The deck skin of a lifting robot overhangs its welded frame at the sides and needs something to be screwed to there.

Datum: the outer face of the frame's 3 mm side skirt, at mid-length, level with the skin's underside.
- The skin is 3 mm steel. Its M5 x 10 countersunk screws stand 54 mm outboard, at mid-length and 445 mm either way.
- At each end, a matching flange of the deck's end butts against this part's inner edge, from 422 to 459 mm.
- The top edge of the fixed body, and the tops of the scanners right under the end screws, lie 31 mm below the skin's underside when the deck is down. A finger needs 25 mm there (ISO 13854).

Allow for someone stepping on the edge: 1 kN at the screw line. 100 a year, painted with the frame.

The finger gap decides the thickness: 31 mm less 25 leaves 6, and I use all of it. That also gives the M5 screws about one diameter of thread, so no nuts are needed under the deck. But screws 10 mm long reach 7 mm below the skin and would stand 1 mm out of the strip, which would leave 24 mm above the scanners, 1 mm too little. So I ask the skin's designer for M5 x 8 screws instead: those end 1 mm inside the strip, which keeps the 25 mm, and still have 4.5 mm of thread.

It is a flat S355 strip, 918 x 68 x 6 mm, laser-cut and welded to the skirt along its inner edge. It reaches 14 mm beyond the screws, both outward and at the ends. The ends therefore finish at 459 mm, level with the end flanges, and the four strips weld into a closed frame.

A foot with 1 kN at 54 mm makes 54 N m. Spread over some 150 mm of strip, that is about 60 MPa at the middle screw. The skirt ends at 422 mm, short of the end screws, so only some 52 mm of it share the load there: about 170 MPa without the end flange's help, where S355 yields at 355.

The three threads are cut after welding, when the strip no longer moves, so they match the skin's holes. A small countersink on top keeps the first turn from rising under the skin.

CAD program (CadQuery, mm):

```python
"""Side flange.

The origin is on the strip's underside, 6 mm below the brief's datum; x runs along the skirt (here called apron), y outboard and z up.
"""

import cadquery as cq

LEAD_IN = 0.5
DECK_SCREW_X = 352
DECK_SCREW_Y = 445
PLATE_T = 6
RAIL_X = 305
RAIL_IN = RAIL_X - PLATE_T / 2
SLIDING_GAP = 4
DECK_FLANGE_T = 6
APRON_X = RAIL_IN - SLIDING_GAP
FLANGE_X, FLANGE_Y = DECK_SCREW_X + 14, DECK_SCREW_Y + 14  # outer edges of the flanges that carry the skin outside the apron

half = FLANGE_Y
width = FLANGE_X - APRON_X
t = DECK_FLANGE_T
threads_at = [(k * DECK_SCREW_Y, DECK_SCREW_X - APRON_X) for k in (-1, 0, 1)]

result = (
    cq.Workplane("XY")
    .box(2 * half, width, t, centered=(True, False, False))
    .faces(">Z")
    .workplane(origin=(0, 0, 0))
    .pushPoints(threads_at)
    .cskHole(5, 5 + 2 * LEAD_IN, 90)
)
```
